In a wheel-side angle sensor, a magnet on a shaft turns above a chip, and this part must keep any water that follows the shaft away from the circuit board for good. Heights count from the board's face on the shaft's axis. The chip is up to 1.7 mm high, and the magnet comes no closer than 3.3 mm. A shaft clip 11 mm across turns at 7.5 to 8.2 mm. The glass-filled PBT housing offers a flat ring, 13.9 to 15.7 mm in diameter, at 9.9 mm, and inside it a spigot of 11.9 mm that reaches 1 mm down toward the board. The part sees -40 to +105 °C and no load beyond air pressure; 200,000 a year.

The magnet must work through this wall, so it has to be thin and non-magnetic, and the joint must be tight without a gasket. I mould a cup in laser-transparent black PBT-GF30 and weld it to the housing's ring. It is the same plastic as the housing, so the two fuse.

The wall is 0.85 mm throughout, which the laser passes and the mould still fills. The floor lies from 2.1 to 2.95 mm above the board. That leaves 0.4 mm over the chip and 0.35 mm under the magnet.

The bore is 12.1 mm at the mouth. It centres on the spigot with 0.1 mm a side and clears the turning clip by 0.5 mm. It narrows by 0.2 mm toward the floor as draft. A flange of 15.7 mm covers the weld ring, and the corners at the floor are rounded.

The model, in CadQuery:

```python
"""Rotor cap. z runs along the shaft's axis, away from the board, whose face lies at z = 6.1."""

import cadquery as cq

SLEEVE_D = 15.7
SPIGOT_D = 11.9
CAP_Z, CAP_SEAT_Z, CAP_T = 8.2, 16, 0.85  # the cap walls the rotor off from the board

bore, flange_z = SPIGOT_D / 2 + 0.1, CAP_SEAT_Z - CAP_T
outer_corner = (bore + CAP_T - 0.1, CAP_Z)
inner_corner = (bore - 0.1, CAP_Z + CAP_T)

# half section (r, z)
section = (
    cq.Sketch()
    .polygon([
        (0, CAP_Z),
        outer_corner,
        (bore + CAP_T, flange_z),
        (SLEEVE_D / 2, flange_z),
        (SLEEVE_D / 2, CAP_SEAT_Z),
        (bore, CAP_SEAT_Z),
        inner_corner,
        (0, CAP_Z + CAP_T),
        (0, CAP_Z),
    ])
    .vertices(cq.selectors.NearestToPointSelector((*outer_corner, 0)))
    .fillet(1.2)
    .reset()
    .vertices(cq.selectors.NearestToPointSelector((*inner_corner, 0)))
    .fillet(0.4)
    .reset()
)

cap = cq.Workplane("XZ").placeSketch(section).revolve(360, (0, 0, 0), (0, 1, 0))

result = cap
```
